Body of a robot joint. Datum: the joint's axis, z = 0 where the input port's axis (-x) crosses it, +z to the output.

- Gear case: Ø110 flange seated at z 42.5, Ø93.2 body to z 35, Ø85 gear ring to z -0.3, which needs centring. Twelve M4 on Ø100, 7.5 deep. A 9 mm retainer ends at z 59.5. An O-ring of 1.5 mm cord round the Ø85, just behind z 35, seals the case to the body.
- Output flange: Ø116, turns from z 61 on. A Ø3 pin laid in its groove and in one in the body's front, at +x, sets the axis's zero.
- Motor bearing 47 × 7, back at z -11.8, standing 0.2 proud; its plate has four M2.5 on Ø53.
- Stator Ø70, z -39.3 to -19.3, bonded; windings 5 mm longer each end.
- Rear plate at z -54: Ø70 pilot, M3 at x 3.5 and -5.5, y ±40; M2.5 at x 24.7 and -45.7, y ±34; Ø3 dowel at x -49.8, y 18.
- Port: Ø70 spigot seated at x -54, six M5 on Ø58, Ø6 dowel at z 29.
- Splash-proof cap from behind, to z -49.
- Three leads run from port to rear.
- 217 N·m peak. 300 yearly.

Gear, bearing and stator must run true to one axis, so they all sit in one body, turned inside and milled outside from 6061-T6 billet. At 300 a year a die would not pay.

The gear end is round, Ø116, which leaves 3 mm of wall round the Ø110 bore. A web behind the gear holds the motor bearing against a 1.5 mm lip. The stator's bore is 0.05 mm over its diameter, for the adhesive.

The leads need a way past the stator. An Ø11 channel at x -53 reaches out to 58.5 mm, more than a round rear of 49 mm radius would hold. So the rear is a stadium, 98 by 119 mm, drawn out toward the port, and it blends into the round end between z -2 and 27. The same bulge gives the port a flat seat and carries two of the outer M2.5 threads.

Behind z -49 the body steps in to a spigot with an O-ring groove for the cap. Two shallow notches in the seam let a lever in to take the cap off.

The model, in CadQuery:

```python
"""Large housing."""

import math
import cadquery as cq

SLIP = 0.02  # off the radius of a spigot
BOND = 0.025  # glue line of a machined seat
PRESS = 0.02  # off the width of a pin's hole or a keyway
DOWEL, DOWEL_DEPTH = (6, 12), 5  # clocks the port; how far it is pressed in
EDGE = 0.4  # broken edge
LEAD = 0.7  # lead-in
PITCH = {2.5: 0.45, 3: 0.5, 4: 0.7, 5: 0.8, 6: 1, 8: 1.25}
SMALL_SCREW = (2.5, 8)  # inserts, boards, caps and rotor plates
FLANGE_THICKNESS = 12
GLAND_DEPTH = 1.15
GLAND_WIDTH = 2
JOINT_GAP = 1.5  # between housing and output flange
CAP_WALL = 2
CAP_FIT = 0.1
CAP_SCREW_INSET = 7
CAP_SCREW_ANGLE = 54
CAP_GLAND = (1.3, 1.35, 2.5)
PRY_NOTCH = (10, 8, 1.5)  # length, width and depth of the cuts in the seam, where the cap is levered off
MARK_D, MARK_DEPTH = 3, 1.2  # a pin laid in the grooves of housing and output flange gives the axis its zero
PORT_SCREW_ANGLES = range(30, 360, 60)
BEARING_NIP = 0.2
CASE_FLANGE = 8
CASE_RIM = 1.6
CASE_WALL = 2.5
CASE_ROOM = 0.15
RETAINER_SCREWS = 12
PLATE_SCREWS = 4
GENERATOR_HUB = 4.5
BEARING_LIP, PLATE_SCREW = 1.5, (2.5, 5)
THIN_SHEET = 1.21
SEAT_THICKNESS = 4
SEAT_DOWEL, SEAT_DOWEL_ANGLE = (3, 8), 160  # clocks the rear plate
SEAT_SCREW, SINK_GRIP, SINK_SCREW_PITCH = (3, 16), 6, 9  # four of them clamp two heat sinks and the rear plate to the housing
SINK_X = -1


class Module:
    """The sizes of one drive. The heights along its axis follow from the stack of parts, from the output face back."""

    def __init_subclass__(s):
        s.R = s.DIAMETER / 2
        s.FLANGE_BACK = s.OUTPUT - FLANGE_THICKNESS
        s.FRONT = s.FLANGE_BACK - JOINT_GAP
        s.ROLLER_FRONT = s.FRONT - s.RETAINER
        s.ROLLER_BACK = s.ROLLER_FRONT - s.ROLLER[2]
        s.CASE_SEAT, s.CASE_FLOOR, s.CASE_R = s.ROLLER_FRONT - CASE_FLANGE, s.ROLLER_BACK - CASE_WALL, s.ROLLER[1] / 2 + CASE_RIM
        s.CUP_FACE = s.ROLLER_BACK - s.LOCK_RING - 1
        s.SPLINE_FRONT = s.CUP_FACE - s.CUP_DEPTH
        s.SPLINE_BACK = s.SPLINE_FRONT - s.SPLINE_WIDTH
        s.SHAFT_FACE = s.SPLINE_BACK - GENERATOR_HUB
        s.WEB_FRONT, s.NOSE_BEARING_BACK = s.SHAFT_FACE - BEARING_NIP, s.SHAFT_FACE - s.NOSE_BEARING[2]
        s.WEB_BACK = s.NOSE_BEARING_BACK - BEARING_LIP
        s.LIP_R, s.PLATE_SCREW_R = s.NOSE_BEARING[1] / 2 - BEARING_LIP, s.NOSE_BEARING[1] / 2 + 3
        s.STACK_FRONT = s.WEB_BACK - 1 - s.WINDING
        s.STATOR_BORE_R = s.STATOR_R + BOND
        reach, turn = s.REAR_R - CAP_SCREW_INSET, math.radians(CAP_SCREW_ANGLE)
        s.PILLAR_SPOTS = [(x, side * reach * math.sin(turn)) for x in (reach * math.cos(turn), -s.BULGE - reach * math.cos(turn)) for side in (1, -1)]


class LARGE(Module):
    DIAMETER, OUTPUT, SEAM = 116, 73, -49
    REAR_R, BULGE, WAIST = 49, 21, (-2, 27)  # the rear is a stadium, drawn out toward the port
    PORT_SEAT, PORT_SPIGOT_R, PORT_SCREW, PORT_SCREW_R, PORT_GRIP = -54, 35, (5, 20), 29, 12
    CHANNEL_X, CHANNEL_D, REAR = -53, 11, -54
    RETAINER, RETAINER_R, RETAINER_SCREW, RETAINER_SCREW_R = 9, 55, (4, 20), 50
    ROLLER = (60, 90, 13)  # crossed roller bearing
    LOCK_RING = 5
    SPLINE_R, SPLINE_WIDTH = 42.5, 10  # strain wave gear size 25
    CUP_DEPTH = 21.8
    NOSE_BEARING = (35, 47, 7)  # 6807
    STATOR_R, WINDING = 35, 5
    SINK_SCREW_Y = 40


def circle_of(radius, angles):
    return [(radius * math.cos(math.radians(a)), radius * math.sin(math.radians(a))) for a in angles]


def spaced(radius, count, start=0):
    return circle_of(radius, [start + k * 360 / count for k in range(count)])


def level(z):
    """Workplane at height z that looks up."""
    return cq.Workplane("XY", origin=(0, 0, z))


def chamfered(corners):
    """Points of an outline whose corners are (r, z) or (r, z, chamfer)."""
    points = []
    for k, (r, z, *size) in enumerate(corners):
        if not size:
            points.append((r, z))
        for other in (corners[k - 1], corners[(k + 1) % len(corners)]) if size else ():
            share = size[0] / math.dist((r, z), other[:2])
            points.append((r + (other[0] - r) * share, z + (other[1] - z) * share))
    return points


def stadium(radius, bulge, z):
    return level(z).center(-bulge / 2, 0).slot2D(bulge + 2 * radius, 2 * radius)


def tap_depths(d, engaged):
    """Depth of the thread and of the core hole for a screw that goes in so far."""
    thread = math.ceil(2 * (engaged + 1.5 * PITCH[d])) / 2
    return thread, math.ceil(2 * (thread + 1.5 * PITCH[d])) / 2


def tapped(d, engaged):
    """Sizes for cboreHole: the core hole, widened to d as deep as the thread goes."""
    thread, core = tap_depths(d, engaged)
    return d - PITCH[d], d, thread, core


def mark_spots(s, angles=(0,)):
    return circle_of(s.R - MARK_DEPTH + MARK_D / 2, angles)


def waist_outline(s, share):
    """Between the stadium at the rear (share 0) and the circle at the gear end (1): four arcs that meet without a kink."""
    blend = share * share * (3 - 2 * share)
    r, bulge = s.REAR_R + (s.R - s.REAR_R) * blend, s.BULGE * (1 - blend)
    lean = blend * math.asin(s.BULGE / 2 / s.R)
    x, y, crown = r * math.sin(lean), r * math.cos(lean), r + bulge / 2 * math.tan(lean / 2)
    outline = level(s.WAIST[0] + share * (s.WAIST[1] - s.WAIST[0])).moveTo(x, -y)
    for way, near, far in ((1, x, -bulge - x), (-1, -bulge - x, x)):
        outline = outline.threePointArc((r if way > 0 else -bulge - r, 0), (near, way * y))
        if share:
            outline = outline.threePointArc((-bulge / 2, way * crown), (far, way * y))
        else:
            outline = outline.lineTo(far, way * y)
    return outline.close().val()


def drive_skin(s, rear, front):
    outlines = [waist_outline(s, k / 8) for k in range(9)]
    return (
        cq.Workplane(obj=cq.Solid.makeLoft(outlines))
        .union(cq.Workplane(obj=cq.Solid.extrudeLinear(outlines[0], [], cq.Vector(0, 0, rear - s.WAIST[0]))))
        .union(cq.Workplane(obj=cq.Solid.extrudeLinear(outlines[-1], [], cq.Vector(0, 0, front - s.WAIST[1]))))
    )


def housing_bore(s):
    """From the output end: retainer, gear case, the bore that centres the circular spline, the web with the motor's bearing, stator."""
    step, floor, bearing, winding = s.CASE_R + CASE_ROOM, s.CASE_FLOOR - CASE_ROOM, s.NOSE_BEARING[1] / 2, s.STATOR_R - 1
    gland, ledge = s.SPLINE_R - SLIP + GLAND_DEPTH, s.CASE_FLOOR - CASE_ROOM - GLAND_WIDTH
    return [(0, s.FRONT), (s.RETAINER_R + EDGE, s.FRONT), (s.RETAINER_R, s.FRONT - EDGE), (s.RETAINER_R, s.CASE_SEAT), (step, s.CASE_SEAT, 0.3), (step, floor), (gland, floor, 0.2), (gland, ledge),
            (s.SPLINE_R, ledge, 0.3), (s.SPLINE_R, s.WEB_FRONT), (bearing, s.WEB_FRONT, EDGE), (bearing, s.NOSE_BEARING_BACK), (s.LIP_R, s.NOSE_BEARING_BACK), (s.LIP_R, s.WEB_BACK, EDGE),
            (winding, s.WEB_BACK), (winding, s.STACK_FRONT), (s.STATOR_BORE_R, s.STACK_FRONT), (s.STATOR_BORE_R, s.REAR + LEAD), (s.STATOR_BORE_R + LEAD, s.REAR), (0, s.REAR)]


def retainer_spots(s):
    return spaced(s.RETAINER_SCREW_R, RETAINER_SCREWS, 180 / RETAINER_SCREWS)


def plate_spots(s):
    return spaced(s.PLATE_SCREW_R, PLATE_SCREWS, 180 / PLATE_SCREWS)


def retainer_grip(s):
    return s.RETAINER - s.RETAINER_SCREW[0] - 0.5


def retainer_engaged(s):
    return s.RETAINER_SCREW[1] - retainer_grip(s) - CASE_FLANGE


def gland_top(s):
    return s.SEAM - CAP_GLAND[0]


def pry_notches(s):
    """Two centres; the notches reach in to the spigot."""
    y = s.REAR_R - CAP_WALL + PRY_NOTCH[1] / 2
    return [(-s.BULGE / 2, side * y) for side in (1, -1)]


def seat_screw_spots(s):
    return [(SINK_X + i * SINK_SCREW_PITCH / 2, j * s.SINK_SCREW_Y) for j in (1, -1) for i in (1, -1)]


def seat_dowel_spot(s):
    return circle_of(-s.CHANNEL_X, [SEAT_DOWEL_ANGLE])[0]


PLATE_ENGAGED = PLATE_SCREW[1] - THIN_SHEET - BEARING_NIP
SEAT_ENGAGED, SEAT_DOWEL_HOLE = SEAT_SCREW[1] - SINK_GRIP - SEAT_THICKNESS, SEAT_DOWEL[1] - SEAT_THICKNESS + 1
PILLAR_STUD = 10
s = LARGE

spigot = s.REAR_R - CAP_WALL
body = drive_skin(s, s.SEAM, s.FRONT).faces(">Z").edges().chamfer(EDGE)
body = body.union(stadium(spigot - CAP_FIT, s.BULGE, s.SEAM).extrude(s.REAR - s.SEAM))
body = body.faces("<Z").edges().chamfer(EDGE)

cap_gland = (
    stadium(s.REAR_R, s.BULGE, gland_top(s)).extrude(-CAP_GLAND[2])
    .cut(stadium(spigot - CAP_GLAND[1], s.BULGE, gland_top(s)).extrude(-CAP_GLAND[2]))
)
notches = level(s.SEAM).pushPoints(pry_notches(s)).slot2D(PRY_NOTCH[0], PRY_NOTCH[1]).extrude(PRY_NOTCH[2])
bore = cq.Workplane("XZ").polyline(chamfered(housing_bore(s))).close().revolve(360, (0, 0, 0), (0, 1, 0))
body = body.cut(cap_gland).cut(notches).cut(bore)

body = (
    body
    .copyWorkplane(level(s.FRONT)).pushPoints(mark_spots(s)).hole(MARK_D, MARK_D)
    .copyWorkplane(level(s.CASE_SEAT)).pushPoints(retainer_spots(s))
    .cboreHole(*tapped(s.RETAINER_SCREW[0], retainer_engaged(s)))
    .copyWorkplane(level(s.WEB_FRONT)).pushPoints(plate_spots(s))
    .cboreHole(*tapped(PLATE_SCREW[0], PLATE_ENGAGED))
)

# the rear looks down, so its y points to -y
rear = cq.Workplane(cq.Plane(origin=(0, 0, s.REAR), xDir=(1, 0, 0), normal=(0, 0, -1)))
dowel_x, dowel_y = seat_dowel_spot(s)
body = (
    body
    .copyWorkplane(rear).pushPoints(s.PILLAR_SPOTS)
    .cboreHole(*tapped(SMALL_SCREW[0], PILLAR_STUD - SEAT_THICKNESS))
    .copyWorkplane(rear).pushPoints(seat_screw_spots(s))
    .cboreHole(*tapped(SEAT_SCREW[0], SEAT_ENGAGED))
    .copyWorkplane(rear).pushPoints([(dowel_x, -dowel_y)]).hole(SEAT_DOWEL[0] - PRESS, SEAT_DOWEL_HOLE)
    .copyWorkplane(rear).pushPoints([(s.CHANNEL_X, 0)]).hole(s.CHANNEL_D, -s.REAR)  # channel for the leads
)

# the port looks to -x, out of the body, and its x points up the axis
port = cq.Plane(origin=(s.PORT_SEAT, 0, 0), xDir=(0, 0, 1), normal=(-1, 0, 0))
body = (
    body
    .cut(cq.Workplane(port).circle(s.PORT_SPIGOT_R).extrude(s.R))
    .copyWorkplane(cq.Workplane(port)).pushPoints(circle_of(s.PORT_SCREW_R, PORT_SCREW_ANGLES))
    .cboreHole(*tapped(s.PORT_SCREW[0], s.PORT_SCREW[1] - s.PORT_GRIP))
    .copyWorkplane(cq.Workplane(port)).pushPoints([(s.PORT_SCREW_R, 0)]).hole(DOWEL[0] - PRESS, DOWEL_DEPTH + 1)
)

result = body
```
